A nylon canopy is screwed to a small, strongly vibrating quadcopter, and the plastic would creep if the screws squeezed it. Design the part that goes between screw and plastic.

From the canopy's underside up, there is a 2.9 mm hole through a 1.5 mm floor, then an open recess 4.5 mm across. The floor's height varies by more than 0.05 mm from print to print. Below lies a 1 mm aluminium plate on a threaded post.

The screw is an M2 x 6 with a 3.5 mm head, tightened to 0.15 N·m, or about 375 N of clamp. It must keep at least 3 mm in the post. The canopy must not rattle or lift, and this part should stay in it when the screw is out. Three go on each craft, 3,000 a year.

The clamp has to run through metal, so I make a flanged bush in 6061-T6, turned from 5 mm drawn bar in one set-up.

The barrel is 3 mm across, a press fit of 0.1 mm in the 2.9 mm hole, and this keeps the part in the canopy. It is 1.65 mm long against a 1.5 mm floor, so it stands 0.15 mm proud and meets the plate first. A barrel of 1.45 mm, made to nip the floor, would be too short: it would meet the plate only once the flange had squeezed the plastic by 0.05 mm. Over the 6.8 mm² under the flange, with nylon at about 1,700 MPa, this takes 1,700 × 0.05 / 1.5 × 6.8 = 385 N, more than the whole clamp, and a thicker print takes more still. The plastic would carry the screw and creep. As prints vary, I ask the canopy's designer to limit the recess's floor to 1.6 mm and have any thicker one cut down, so that the barrel always stands at least 0.05 mm proud. The flange doesn't nip the plastic, and the press fit is what prevents rattle.

The flange, 4.2 mm across and 0.3 mm thick, stops the canopy from lifting and carries the whole screw head. Even the full clamp would shear it at only 375 / (π × 3 × 0.3) = 133 MPa, and the alloy yields in shear at about 155. The screw keeps 6 − 1.95 − 1 = 3.05 mm in the post; a 0.4 mm flange would leave it 2.95 mm, which is too little.

The bore is 2.2 mm, and a 0.1 mm chamfer leads the barrel in. The end face left is 2.36 mm², so the clamp gives 375 / 2.36 = 160 MPa, well under the alloy's yield of about 270.

CAD program (CadQuery, mm):

```python
"""Collar."""

import cadquery as cq

m2_clear_d = 2.2  # ISO 273 fine
recess_floor = 1.5
collar_d = 3
collar_proud = 0.15  # beyond the recess's floor, to meet the plate first
collar_l = recess_floor + collar_proud
collar_chamfer = 0.1
flange_d = 4.2
flange_t = 0.3

collar = (
    cq.Workplane("XY")
    .circle(collar_d / 2)
    .extrude(collar_l)
    .faces("<Z")
    .edges()
    .chamfer(collar_chamfer)
    .faces(">Z")
    .workplane()
    .circle(flange_d / 2)
    .extrude(flange_t)
    .faces(">Z")
    .workplane()
    .hole(m2_clear_d)
)

result = collar
```
